Pressing a piece of the rear rim should free a robot vacuum's bin. Datum: robot centre on the floor, y rearward, mm.

The piece fills a gap in the top shell's rim, 55.6 wide, and continues its shape: R160, top at z 89. It pivots on the bin's lid, whose top is z 73, sunk to z 72 across x ±27.5 behind y 134.6 to give the pressed piece room. Two lugs, x ±15 to ±20, have 2.7 holes at y 90, z 76 for 2.5 steel pins, which should be held in this piece. A spring of 6.4 outside and 5.4 inside diameter pushes up at y 148, z 84. A peg on the lid stops the piece after 3°.

The shell's catch is a rib across x ±12, front face y 136.6, lower edge z 79; the ceiling is z 81.5. The bin's seals push rearward with 10 N. Pushing the bin in must latch it by itself. 200,000 a year.

Button, lever and hook are one injection moulding in PC-ABS, so no play lies between finger and catch. Two small slides form the pin holes.

The button is 54 mm wide and has a skin in the shape of the rim, 2 mm thick at the sides and 1.3 mm at its thinnest, by the rim's step. Two arms run forward outside the lid's lugs to the pivot. Their heels, 10 mm beyond it, rest on the lid and set the upper position.

The hook is 16 mm wide and rises to z 81, 2 mm above the catch's lower edge. At 3° it sinks 46.6 × sin 3° = 2.4 mm and passes under. Its rear face leans about 5°, close to the arc round the pivot, so it slides off without dragging the bin inward. A ramp in front lets it duck under the catch when the bin is pushed home.

A web 2.7 mm thick ties the arms together and passes 0.3 mm below the catch. A short hollow peg centres the spring.

The model, in CadQuery:

```python
"""Bin release. A piece of the rim, on a lever that is pinned to the lid. The gaskets push its hook against the top shell's catch; pressed down, it passes under it."""

import cadquery as cq

WALL = 3
RIB = 2
DRAFT = 1
SHUT_OFF = 3
GAP = 0.3
OUT = 200  # well outside the body
R_BODY = 160
HEIGHT = 89
Z_DECK = 84.5
Z_CEILING = Z_DECK - WALL
R_CROWN = 142.5
Z_BIN = 70
Z_HINGE = Z_BIN + WALL
LID_PIN = (2.5, 11)
RELEASE_HALF, Z_RELEASE = 27, 76
Y_RELEASE_PIVOT = 90
X_RELEASE_ARM = (20.4, 23.4)
Y_CATCH, Z_CATCH, Y_RELEASE_SPRING, Z_RELEASE_SPRING = 136.6, 79, 148, (Z_HINGE - 1, 84)


def between(outer, inner, t):
    """The outline at depth t of a wall, from its outer and inner face."""
    return [(a[0] + (b[0] - a[0]) * t / WALL, a[1] + (b[1] - a[1]) * t / WALL) for a, b in zip(outer, inner)]


def crown(t, r_edge):
    """The side wall and rounded rim at depth t, up and in to the rim's inner edge."""
    outer = [(R_BODY - 0.6, 78), (155.8, 85), (154.8, 85.3), (154.4, 86.1), (149.5, 88.15), (r_edge + 1, HEIGHT), (r_edge, HEIGHT)]
    inner = [(R_BODY - 0.6 - WALL, 77.3), (153.6, 83.5), (152.8, 84.2), (150.8, 85.7), (147.5, 86.1), (r_edge + 1, 86.3), (r_edge, 86.3)]
    return between(outer, inner, t)


def release_skin(t):
    edge = R_CROWN - 1.5 + 0.8 * t
    *wall, arc_middle, arc_end, rim_edge = crown(t, edge)
    ring = (
        cq.Workplane("XZ")
        .polyline([(edge - 0.3, Z_RELEASE - t), (R_BODY - 0.55 - t, Z_RELEASE - t), *wall])
        .threePointArc(arc_middle, arc_end)
        .lineTo(*rim_edge)
        .close()
        .revolve(360, (0, 0, 0), (0, 1, 0))
    )
    z_start = Z_RELEASE - t - 0.1
    sector = (
        cq.Workplane("XY", origin=(0, OUT / 2, z_start))
        .rect(2 * (RELEASE_HALF - t), OUT)
        .extrude(HEIGHT + 1 - z_start, taper=DRAFT)
    )
    return ring.intersect(sector)


pivot, seat, top = Y_RELEASE_PIVOT, Z_RELEASE_SPRING[1], Z_CEILING - 0.5
heel, tongue = pivot - 10, Z_CATCH - GAP

# their heels rest on the lid
x_arm, arm_width = sum(X_RELEASE_ARM) / 2, X_RELEASE_ARM[1] - X_RELEASE_ARM[0]
y_arm, arm_length = (heel + R_CROWN) / 2, R_CROWN - heel
side = [(heel, Z_HINGE), (heel + 3, Z_HINGE), (heel + 5, Z_HINGE + 0.4), (pivot + 3, Z_HINGE + 0.4), (pivot + 7, Z_RELEASE), (R_CROWN, Z_RELEASE),
        (R_CROWN, top - 0.2), (pivot + 14, top - 0.2), (pivot - 3, tongue), (heel, Z_RELEASE + 0.5)]
upper_arms = (
    cq.Workplane("XY", origin=(0, 0, Z_RELEASE))
    .pushPoints([(-x_arm, y_arm), (x_arm, y_arm)])
    .rect(arm_width, arm_length)
    .extrude(HEIGHT - Z_RELEASE, taper=DRAFT)
)
lower_arms = (
    cq.Workplane("YX", origin=(0, 0, Z_RELEASE))
    .pushPoints([(y_arm, -x_arm), (y_arm, x_arm)])
    .rect(arm_length, arm_width)
    .extrude(Z_RELEASE - Z_BIN, taper=DRAFT)
)
arms = upper_arms.union(lower_arms).intersect(
    cq.Workplane("YZ").polyline(side).close().extrude(OUT, both=True)
)

web = (
    cq.Workplane("XY", origin=(0, (pivot + 4 + R_CROWN) / 2, Z_RELEASE))
    .rect(2 * (X_RELEASE_ARM[0] + 1), R_CROWN - pivot - 4)
    .extrude(tongue - Z_RELEASE)
)

hook = (
    cq.Workplane("YZ")
    .polyline([(Y_CATCH - 6, Z_RELEASE + 1), (Y_CATCH + 0.2, Z_RELEASE + 1), (Y_CATCH - 0.16, top), (Y_CATCH - 1.3, top), (Y_CATCH - 6, tongue)])
    .close()
    .extrude(9, both=True)
    .intersect(
        cq.Workplane("XY", origin=(0, 0, Z_RELEASE))
        .rect(16, 2 * OUT)
        .extrude(HEIGHT - Z_RELEASE, taper=DRAFT)
    )
)

pin_hole = cq.Workplane("YZ").center(pivot, Z_RELEASE).circle(LID_PIN[0] / 2).extrude(OUT, both=True)

spring_boss = (
    cq.Workplane("YX", origin=(0, Y_RELEASE_SPRING, HEIGHT))
    .circle(7.6 / 2)
    .extrude(HEIGHT - seat, taper=DRAFT)
    .intersect(release_skin(RIB / 2))
)
spring_peg = (
    cq.Workplane("YX", origin=(0, Y_RELEASE_SPRING, seat))
    .circle(4.6 / 2)
    .extrude(2.5, taper=SHUT_OFF)
)
peg_hole = (
    cq.Workplane("XY", origin=(0, Y_RELEASE_SPRING, seat - 3))
    .circle(2.2 / 2)
    .extrude(5, taper=DRAFT)
)

release = (
    release_skin(0)
    .union(arms)
    .union(web)
    .union(hook)
    .cut(release_skin(RIB))
    .cut(pin_hole)
    .union(spring_boss)
    .union(spring_peg)
    .cut(peg_hole)
)

result = release
```
